A second level is needed above the motor driver in a robot's nose, to carry its computer and its power board. 800 a year.

Coordinates start midway between four standoffs with M4 threads, at (±88, ±40) mm.

On top:
- A fanless computer, 0.6 kg and 12 W, fixed by M4 screws at x = 16 and 124 mm, y = ±26 mm. It covers two of the standoffs' screws, and has grooves 3 mm deep underneath for their heads.
- A plastic tray with the power board, fixed by M3 screws at x = −144 and −4 mm, y = −45 and 59 mm. A moulding stub sticks out under the tray at (−74, 7) mm. The tray covers the other two standoffs' screws, and has 9 mm holes for their heads.

From below:
- Two wheel covers push up against the part. Each has a peg of 5 mm in diameter and 3.5 mm in length, at (±141.6, 53.6) mm, which must be kept from moving sideways.

All screws go in from above, since nothing beneath can be reached once the part is in place. The robot crosses sills, so expect shocks.

Everything here sits on one level, so a flat plate is enough. I laser-cut it from 4 mm aluminium 5052. It needs no bends, and it spreads the computer's 12 W. At 0.37 kg it adds over half the computer's mass to the standoffs' load in a shock, but even at 10 g that is only some 9 N on each.

The 4 mm thickness comes from the threads. Nobody can hold a nut underneath, so M3 and M4 are tapped straight into the plate, which gives M4 nearly six turns.

The outline is 298 × 118 mm, centred 7 mm toward +y. That leaves 3.5 to 5.5 mm of metal beyond the outermost M3 threads and takes in both pegs. The plastic tray overhangs it by a few millimetres, which does no harm.

The standoff holes are 4.5 mm. The peg holes are 5.6 mm, so the plate drops over both pegs with 0.3 mm all round and the covers can't turn. A 10 mm hole at (−74, 7) mm clears the moulding stub and lets the tray lie flat.

CAD program (build123d, mm):

```python
"""Shelf."""

import math
from build123d import *

CLEAR = {3: 3.4, 4: 4.5, 5: 5.5, 6: 6.6, 8: 9, 10: 11}


def four(x, y, at=(0, 0)):
    return [(at[0] + i * x, at[1] + j * y) for j in (-1, 1) for i in (-1, 1)]


SKIRT_Z = 78
FLOOR_T = 4
FLOOR_TOP = SKIRT_Z + FLOOR_T
CASTOR_X, CASTOR_Y = 158, 286
CASTOR_AT = four(CASTOR_X, CASTOR_Y)
WELL_PLAY = 0.3
WELL_PEG = (5, 3.5)
WELL_PEG_AT = (0, 56)
WELL_TURN = 17
STANDOFF_HOLES = four(88, 40)
SHELF = (298, 118)
SHELF_T = 4
BOARD_AT = (-74, 7)
BOARD_HOLES = four(70, 52)
GATE_ROOM_D = 10  # a hole in the shelf clears the stub of the tray's sprue
COMPUTER_X, COMPUTER_HOLES = 70, four(54, 26)


def rounded(width, height, r, place=Location()):
    with BuildSketch() as sketch:
        RectangleRounded(width, height, r)
    return sketch.face().moved(place)


def holes(points, d, z=0):
    with Locations([(x, y, z) for x, y in points]):
        Hole(d / 2)


def spread(centres, points):
    return [(cx + x, cy + y) for cx, cy in centres for x, y in points]


FRONT_WELLS = [Location((x, y, FLOOR_TOP), (0, 0, math.copysign(WELL_TURN, x))) for x, y in CASTOR_AT[:2]]
BOARD_SCREWS, COMPUTER_SCREWS = spread([BOARD_AT], BOARD_HOLES), spread([(COMPUTER_X, 0)], COMPUTER_HOLES)

with BuildPart() as shelf:
    extrude(rounded(*SHELF, 5, Pos(0, BOARD_AT[1])), SHELF_T)
    holes(STANDOFF_HOLES, CLEAR[4])
    holes(BOARD_SCREWS, 3)
    holes([BOARD_AT], GATE_ROOM_D)
    holes(COMPUTER_SCREWS, 4)
    holes([tuple((Pos(0, CASTOR_Y) * well * Pos(*WELL_PEG_AT)).position)[:2] for well in FRONT_WELLS], WELL_PEG[0] + 2 * WELL_PLAY)

result = shelf.part
```
